Two people lift a generator by its frame. At one end they hold a bar that sits on the free ends of two long rails, and the rails alone would bend too much. This part ties the bar to a second cross bar below it.

- Both bars are steel tube, 30 mm in diameter and 1.5 mm thick, and parallel. The lower one lies 112 mm below and 73 mm further out than the upper one, centre to centre.
- The lift is 600 N straight up, shared by two of these parts.
- A plastic cover passes outside, 9 mm from the line that joins the two tube centres.
- It is welded at both ends and coated with the frame.
- Yearly need: 80,000.

The part works in tension. The line between the bars is 133.7 mm long and leans 33 degrees from the vertical, so each strut carries 300 / cos 33° = 358 N. A flat strip does this: 16 × 3.04 mm of S235 sees only 7 MPa. The section is set by room and welding, not by strength. Standing on edge, 8 mm of half width stays inside the 9 mm to the cover, and the sheet is thick enough for a fillet weld on both faces.

Each end is hollowed to a radius of 15.1 mm about the tube's centre, which leaves 0.1 mm of gap. The outline, with both hollows, is blanked in one stroke, so there is no bending or machining. The ends are alike, and the strut can go into the jig either way up.

The part in OpenSCAD (millimetres):

```openscad
// Nose strut.

$fn = 96;

POST_X = 330;
TOP_Z = 652;
HOOP_Z = 540;
NOSE_X = -257;
COPE_D = 30.2;
STRUT_T = 3.04;
STRUT_W = 16;

// Coped to the tube at each end.
module strut() {
    half = norm([POST_X + NOSE_X, TOP_Z - HOOP_Z]) / 2;
    w = STRUT_W / 2;
    tip = half - 12.8;
    root = half - 17.5;
    r = COPE_D / 2;

    // The cope is an arc tangent to the two sides of a V from root to tip
    run = tip - root;
    side = norm([run, w]);
    centre = root + r * side / w;
    sweep = atan2(run, w);
    steps = ceil($fn * sweep / 180);

    cope = [
        [tip, -w],
        for (i = [0 : steps])
            let (a = sweep * (2 * i / steps - 1))
            [centre - r * cos(a), r * sin(a)],
        [tip, w]
    ];

    linear_extrude(STRUT_T)
        polygon(concat(cope, [for (p = cope) -p]));
}

strut();
```
